When a furnace shutter has swung closed, an M5 stop bolt with a urethane pad lands on a fixed block. Design the piece that holds this bolt on the crank.

Distances are out from the swing axis, heights up from the crank's underside. The crank offers the flat side of an arm, 22 mm high, which ends 42.5 mm out. It has M4 threads 38 mm out, at heights 5 and 15. The bolt belongs 53 mm out at height 8, square to that flat. Its 10 mm pad looks past the arm's end, with its face 9 mm in front of the flat.

Landing pushes the bolt back with up to 740 N, which pulls the piece away from the arm. The bolt must be settable and then locked, since it decides where the disc stops, 364 mm out. The piece enters a jaw in the block that is open from height -5 to 26. Clean room, no paint or zinc. Quantity: 120 a year.

A flat plate reaches from the arm's side to the bolt, so it is laser cut from 5 mm 304 and needs no bend or coating. It measures 35 x 22 mm.

The bolt screws straight through the plate, and a lock nut bears on the back. Five millimetres give the M5 thread six turns. One turn moves the pad by 0.8 mm and the disc by 0.8 x 364 / 53 = 5.5 mm, so the stop is set in small fractions of a turn.

The landing force tries to pry the plate off. The plate therefore runs 7 mm inward past its two M4 screws, and this heel bears on the arm. The screws then share 740 N x 22 / 7 = 2.3 kN. A shorter heel would raise that pull.

The plate stands from height -1 to 21 and so passes the jaw with 4 mm below and 5 mm above. Its outer end has a round-bottomed notch, 7 mm wide and 7 mm deep.

CAD program (build123d, mm):

```python
"""Striker plate."""

from build123d import *

CLEAR = {2: 2.4, 3: 3.4, 4: 4.5, 5: 5.5, 6: 6.6, 8: 9}
STRIKER_X = (31, 66)
STRIKER_H = 22
STRIKER_T = 5
STRIKER_NOTCH = 7
STRIKER_SCREWS, STRIKER_BOLT = [(38, 6), (38, 16)], (53, 9)  # out from the swing axis, up from the plate's lower edge

start, end = STRIKER_X
with BuildPart() as plate:
    with BuildSketch():
        with Locations((start, 0)):
            Rectangle(end - start, STRIKER_H, align=Align.MIN)
        with Locations((end, STRIKER_H / 2)):
            SlotOverall(2 * STRIKER_NOTCH, STRIKER_NOTCH, mode=Mode.SUBTRACT)
    extrude(amount=STRIKER_T)
    for d, places in ((CLEAR[4], STRIKER_SCREWS), (5, [STRIKER_BOLT])):
        with Locations(*places):
            Hole(d / 2)

result = plate.part
```
